The front of a welding positioner's tilting cradle is open, so that a large gear can be slid in. This part closes it and carries a hood over the part of the gear that sticks out. Heights are from the cradle's lower edge, widths from its centre line.

- Cradle front: 428 mm wide and 230 mm high, with M5 threads at ±208 mm, 18, 117 and 216 mm up, and one on the centre line, 6 mm up.
- Gear: 387 mm across, its axis 71 mm behind the front, its teeth between 179 and 209 mm.
- Hood: 2 mm sheet, 382 mm wide outside, from 159 to 229 mm up. Its rear edge is welded to this part.
- A grease nipple on the centre line, 52 mm up, ends 0.25 mm behind the cradle's front. It is greased yearly.
- Keep out fingers, spatter and dust; removable only with a tool.
- 300 a year.

A flat sheet does the job. It is laser cut from 2 mm DC01, 426 × 230 mm, and painted once the hood is welded on.

An unbroken sheet would fail at the nipple. It would clear it by only 0.25 mm, and the nipple sits on a tube that is welded into the cradle and can easily stand 1 mm further forward, which would press it 0.75 mm into the sheet. The sheet would also hide the nipple, so each greasing would mean taking out seven screws and baring the gear. So the cover has a 20 mm hole on the centre line, 52 mm up, which passes a grease gun's 15 mm coupler and is closed by a snap-in steel plug, hollow behind. The plug goes in after painting and is prised out with a screwdriver.

The window has to pass the gear yet leave metal for the hood. At the cradle's front the gear reaches √(193.5² − 71²) = 180 mm to each side. The window is 370 mm wide, 5 mm clear at each end, and runs from 167 to 218 mm up, 12 mm below the teeth and 9 mm above. Its ends lie 4 mm inside the hood's inner faces, so the hood's whole edge stands on sheet and can be welded without a gap.

Seven M5 screws hold the cover. The bottom hole is round, 5.5 mm, and sets the height. The six at the sides are upright slots 13 mm long, which take up differences in height between the tapped holes. Across, slots of 5.5 mm would leave the screws only 0.25 mm each way, while the side threads are in two plates welded 404 mm apart. If that distance is 1 mm out, each side needs 0.5 mm, and the cover wouldn't go on. So the slots are 7 mm wide, which gives 1 mm each way, with a 10 mm washer under each head.

The cover is 1 mm narrower than the cradle at each side. The toothed sector that tilts the cradle is bolted flat on its right side and reaches out past its front, so a cover 428 mm wide would touch it. With the plates 1 mm too close, that cover would be 0.5 mm too wide there, and the bottom hole lets it move aside by only 0.25 mm. At 426 mm it still has 0.5 mm to spare. This leaves 1.5 mm of sheet outside each slot, which is enough, as the cover is held by the clamping of the screws and not by the slots' edges.

The model, in CadQuery:

```python
"""Front cover."""

import cadquery as cq

SIDES = (-1, 1)  # left, right
CLEAR = {3: 3.4, 4: 4.5, 5: 5.5, 6: 6.6, 8: 9, 10: 11, 12: 13.5, 16: 17.5}  # ISO 273 medium
PLATE = 12
COVER_T = 2
COVER_GAP = 1  # at each side: the tilt sector lies flat on the cradle's right side and reaches past its front
CRADLE_HALF = 214
CRADLE_BOTTOM = 333
CRADLE_TOP = 563
COVER_SCREWS = [(s * (CRADLE_HALF - PLATE / 2), z) for s in SIDES for z in (351, 450, 549)] + [(0, CRADLE_BOTTOM + PLATE / 2)]
COVER_SLOT, COVER_SLOT_W = 13, 7  # the width takes up the welded distance of the cradle's sides
TUBE_NIPPLE_Z, NIPPLE_HOLE = 385, 20  # closed by a snap-in plug
HOOD_HALF = 191
HOOD_BOTTOM = 492

notch, sill, high = HOOD_HALF - 6, HOOD_BOTTOM + 8 - CRADLE_BOTTOM, CRADLE_TOP - CRADLE_BOTTOM

result = (
    cq.Workplane("XZ")
    .rect(2 * (CRADLE_HALF - COVER_GAP), high, centered=(True, False))
    .extrude(COVER_T)
    .pushPoints([(0, sill)])
    .rect(2 * notch, high - PLATE - sill, centered=(True, False))
    .cutBlind(COVER_T)  # window for the gear
    .pushPoints([(0, TUBE_NIPPLE_Z - CRADLE_BOTTOM)])
    .circle(NIPPLE_HOLE / 2)
    .cutBlind(COVER_T)  # passes the grease gun
    .pushPoints([(x, z - CRADLE_BOTTOM) for x, z in COVER_SCREWS if not x])
    .circle(CLEAR[5] / 2)
    .cutBlind(COVER_T)
    .pushPoints([(x, z - CRADLE_BOTTOM) for x, z in COVER_SCREWS if x])
    .slot2D(COVER_SLOT, COVER_SLOT_W, 90)
    .cutBlind(COVER_T)
)
```
